Design the cover for one end of the main elbow pin of a hydraulic arm. The 70 mm pin ends flush with the outer face of a steel link plate, and doesn't turn in it. In its end is an M16 × 1.5 thread, 30 mm deep, that leads to the grease bores. A greaseable hexagon bolt, M16 × 1.5 × 35, goes in there; its head is 24 mm across flats and its nipple stands 16 mm above the seat.

Taking the pin's axis and the plate's face as datum, the plate is round to a radius of 95 mm. It has two unused 10 mm threads, 55 mm from the axis. Hydraulic hoses loop past about 60 mm out. The cover carries no working load, but has to keep scale and knocks off the nipple, the threads and the pin. The yearly need is three.

One round disc can do all of this. The unused threads reach 60 mm from the axis, so a radius of 68 mm covers them and still lies well inside the plate's edge.

The bolt clamps the disc through a 17.5 mm hole. Its seat is 18 mm thick, which leaves 17 mm of the 35 mm bolt in the pin. Around the head the disc rises to 36 mm in all, so the nipple's tip, at 18 + 16 = 34 mm, stays 2 mm below the rim. The recess is 40 mm wide and takes a thin socket or the grease coupling. A 4 mm chamfer takes the sharp edge off the outer rim, toward the hoses, which still have over 20 mm of room. The mouth of the recess faces them too, and the rim's chamfer would leave it square, so it has a 1 mm chamfer of its own.

It is turned from S235 bar and zinc-plated. There is no load to justify a better steel.

The part in build123d (millimetres):

```python
"""Heel cap."""

from build123d import *

def half_section(points):
    """The section (r, z) of a turned piece; (r, z, c) has a chamfer c."""
    cut = []
    for before, point, after in zip(points[-1:] + points, points, points[1:] + points[:1]):
        corner = Vector(point[:2])
        cut += [tuple(corner + (Vector(p[:2]) - corner).normalized() * point[2])[:2] for p in (before, after)] if len(point) > 2 else [point]
    return Plane.XZ * Face(Wire.make_polygon(cut))


section = half_section([(8.75, 0), (68, 0, 1), (68, 36, 4), (20, 36, 1), (20, 18), (8.75, 18)])

with BuildPart() as part:
    revolve(section, Axis.Z)

result = part.part
```
